Inside a small quadcopter a video board is carried above the flight board by two pads, with nothing else to fix it.
- Gap between the boards: 2.0 mm.
- Pad centres, from the body's centre: (1.8, -7.4) and (-2.2, 7.4) mm.
- The upper board weighs at most 1.4 g. A hard landing gives about 80 g of acceleration.
- Motor vibration, 360 Hz in a hover at 21,600 rpm, should be softened on its way to the camera board.
- 200,000 pads a year, placed by hand.

Two jobs, spacing and holding, suggest double-sided foam tape: it sets the 2 mm gap, sticks to both boards and, if the foam is soft enough, softens vibration.

The landing load is 1.4 g x 80 = 112 g, or 1.1 N. Each pad is 6.5 x 3 mm, so the two share it over about 39 mm², only 0.03 MPa. The size is therefore set less by strength than by handling, and a small pad leaves board area for components.

To soften 360 Hz, the board on its pads must resonate below 360 / 1.41 = 255 Hz. At 1.4 g that allows a stiffness of 0.0014 x (2π x 255)² = 3,600 N/m, or 3.6 N/mm, and so a foam modulus of 3.6 x 2 / 39 = 0.18 MPa at most; a lighter board needs a softer foam still. A common foam tape of 0.5 MPa would resonate near 420 Hz and make the vibration worse. The tape must therefore be a soft polyurethane foam, chosen by its stiffness at 360 Hz and tried under a board before the pads are ordered.

Pads are die-cut from 2 mm tape. The corners are rounded to 0.5 mm, so they don't lift when the liner is peeled off.

The model, in build123d:

```python
"""Tape pad."""

from build123d import *

TAPE = (6.5, 3, 2)


def foam_pad(length, width, thickness):
    with BuildPart() as pad:
        with BuildSketch():
            RectangleRounded(length, width, 0.5)
        extrude(amount=thickness)
    return pad.part


result = foam_pad(*TAPE)
```
